This ring carries the magnets of an outrunner motor, closes their magnetic circuit and passes their torque to the rotor frame.

Heights are from the motor's mounting seat. The 42 magnets stand from 11 to 36 mm. Each is 9.2 mm wide and 1.77 mm thick (nominally 1.8 mm), and their inner faces must lie 69.4 mm from the axis. The field at the air gap is about 1.07 T. The frame is aluminium: a spigot of 142.49 mm diameter reaches down from a shoulder at 40 mm, and the shoulder's edge has a radius of 76 mm. The fixed base ends at 9.5 mm, with a radius of 73.5 mm.

Peak torque is 39 N m at up to 2,750 rpm. The joint to the frame must stay tight at -20 °C, outdoors. Volume: 600 a year.

The ring has to conduct flux, so it is steel: S235, turned and bored from tube, then zinc plated with the bore masked.

The bore is 142.4 mm, which places the magnets with 0.03 mm of glue behind them. It also makes a 0.09 mm shrink fit on the spigot. At -20 °C the aluminium shrinks 11.4e-6 x 142.4 x 40 = 0.065 mm more than the steel, so 0.025 mm is left; retaining compound helps it pass the 39 N m. Heating the ring by 100 K opens it by 0.17 mm for assembly.

Half of each magnet's flux runs each way round. Through the 2.8 mm wall, 2.67 mm on average with its flutes, that is 1.07 x 9.2 / 2 / 2.67 = 1.84 T before leakage, so the wall has nothing to spare. The eight outside flutes are therefore only 0.25 mm deep.

The ring starts at 10.5 mm, 1 mm clear of the base. At the top it flares to 76 mm radius to meet the frame's shoulder.

The part in CadQuery (millimetres):

```python
"""Flux ring."""

import cadquery as cq

LEAD_IN = 0.5
RING_OD_R, RING_BORE_R, RING_Z, RING_TOP, FLARE_Z, RIM_R = 74, 71.2, 10.5, 40, 35.5, 76
RIBS, RIB_PITCH, RIB_FIRST, FLUTE_R, FLUTE_DEPTH = 8, 2.9, 13, 3, 0.25

RING_OUTSIDE = [(RING_OD_R - 0.3, RING_Z), (RING_OD_R, RING_Z + 0.3), (RING_OD_R, FLARE_Z), (RIM_R, RING_TOP - 0.5), (RIM_R, RING_TOP)]
RING_INSIDE = [(RING_BORE_R + LEAD_IN, RING_TOP), (RING_BORE_R, RING_TOP - LEAD_IN), (RING_BORE_R, RING_Z + 0.3), (RING_BORE_R + 0.3, RING_Z)]
FLUTES = [RIB_FIRST + k * RIB_PITCH for k in range(RIBS)]

ring = cq.Workplane("XZ").polyline(RING_OUTSIDE + RING_INSIDE).close().revolve(360, (0, 0, 0), (0, 1, 0))
for z in FLUTES:
    flute = (
        cq.Workplane("XZ")
        .moveTo(RING_OD_R + FLUTE_R - FLUTE_DEPTH, z)
        .circle(FLUTE_R)
        .revolve(360, (0, 0, 0), (0, 1, 0))
    )
    ring = ring.cut(flute)

result = ring
```
